This part ties the two sides of a forklift mast together at the top, carries the hydraulic power pack, and stops the carriage if it overruns. Positions are forward from the mast's rear face, then left (+) or right (−) of the middle.

- The mast's side walls stand 510 mm apart and are 110 mm deep. Each has two M8 screw holes, 25 and 85 mm forward.
- Power pack on top: two M10 screws from below, at 21 and 55 mm, +125. Its stand, a 70 × 50 mm tube round these screws, and its tank's foot, 70 × 10 mm at 38 mm, −45, are welded to this part.
- A pressure hose with its grommet needs a 32 mm hole at 32 mm, −113.
- A draw wire passes at 53.25 mm, −177. Its sensor has M3 screws 36 mm to either side, fore and aft.
- Overrun: 6.3 kN upward, half at +157 and half at −157.
- The part must be removable. 20 a year.

The overrun sets the thickness. Each half, 3.15 kN, acts 98 mm from a wall, so the middle sees 309 N m. The weakest place is the hose hole, where 78 mm of the width remains. At 20 mm thick that section has 5,200 mm³ and bears 59 MPa, so S355 has ample reserve for a hard stop.

Twenty millimetres also gives room for M8 threads in the end faces. The side walls are screwed on there, and the head lifts off with the pack on it. At the full 510 mm of the gap between the walls, paint or a long saw cut would jam it. So it is sawn 1 mm shorter than the painted mast's gap, 509 mm by the drawing, and the 0.5 mm of play at each end is filled with shims at the screws.

The outline is a plain rectangle, 110 × 509 mm. I saw it from bright flat bar, which comes flat and to width, so the top needs no milling under the pack. Everything else is holes: two of 11 mm for the pack, 32 mm for the hose, 10 mm for the wire, and two shallow M3 threads for the sensor.

CAD program (OpenSCAD, mm):

```openscad
// Mast head. x runs forward, with the mast's rear face at x = 290; y runs left from the middle, and z up from the underside.

$fn = 96;

WIRE_EYE_OUT = 12;
MAST_FRONT = 400;
MAST_REAR = 290;
MAST_HALF = 265;
MAST_T = 10;
CHANNEL_H = 86.5;
HEAD_T = 20;
HEAD_PLAY = 1;  // between the mast's walls, both ends together; shims at the screws fill it
HEAD_SCREW_X = [315, 375];
TANK_X = 328;
TANK_Y = [-340, 80];
PACK_FLANGE_T = 12;
MANIFOLD_L = 66;
PACK_Y = TANK_Y[1] + PACK_FLANGE_T + MANIFOLD_L / 2;
STAND_SCREW_X = 17;
HOSE_HOLE = [322, -113];
HOSE_HOLE_D = 32;
WIRE_HOLE_D = 10;
CHEEK_Y = 150;
CHEEK_T = 15;
GUIDE_X = MAST_REAR + MAST_T + CHANNEL_H / 2;
PITCH = [[3, 0.5], [4, 0.7], [5, 0.8], [6, 1], [8, 1.25], [10, 1.5], [12, 1.75], [16, 2]];
CLEAR = [[3, 3.4], [4, 4.5], [5, 5.5], [6, 6.6], [8, 9], [10, 11], [12, 13.5], [16, 17.5]];
HEAD_THREAD = 18;
ENCODER_THREAD = 7;
eps = 0.01;

// A rectangle, by its edges.
module panel(x0, x1, y0, y1) {
    translate([x0, y0]) square([x1 - x0, y1 - y0]);
}

// Round holes, to subtract from a profile.
module holes(points, d) {
    for (p = points) translate(p) circle(d = d);
}

// A bore down from the origin.
module bore(d, depth) {
    translate([0, 0, -depth]) cylinder(d = d, h = depth + eps);
}

// Blind tapped hole; the core hole goes three pitches deeper.
module tapped(size, depth) {
    pitch = lookup(size, PITCH);
    bore(size, depth);
    bore(round((size - pitch + 0.01) * 10) / 10, depth + 3 * pitch);
}

ENCODER_SCREWS = [[-36, 0], [36, 0]];
MAST_INSIDE = MAST_HALF - MAST_T;
HEAD_HALF = MAST_INSIDE - HEAD_PLAY / 2;
WIRE_Y = CHEEK_Y + CHEEK_T + WIRE_EYE_OUT;
WIRE_HOLE = [GUIDE_X, -WIRE_Y];
STAND_SCREWS = [for (side = [-1, 1]) [TANK_X + side * STAND_SCREW_X, PACK_Y]];
HEAD_ENCODER_SCREWS = [for (p = ENCODER_SCREWS) [GUIDE_X + p[0], -WIRE_Y]];

module head() {
    difference() {
        linear_extrude(height = HEAD_T)
            difference() {
                panel(MAST_REAR, MAST_FRONT, -HEAD_HALF, HEAD_HALF);
                holes(STAND_SCREWS, lookup(10, CLEAR));
                holes([HOSE_HOLE], HOSE_HOLE_D);
                holes([WIRE_HOLE], WIRE_HOLE_D);
            }
        for (p = HEAD_ENCODER_SCREWS)
            translate([p[0], p[1], HEAD_T]) tapped(3, ENCODER_THREAD);
        for (side = [-1, 1], x = HEAD_SCREW_X)
            translate([x, side * HEAD_HALF, HEAD_T / 2])
                rotate([-90 * side, 0, 0]) tapped(8, HEAD_THREAD);
    }
}

head();
```
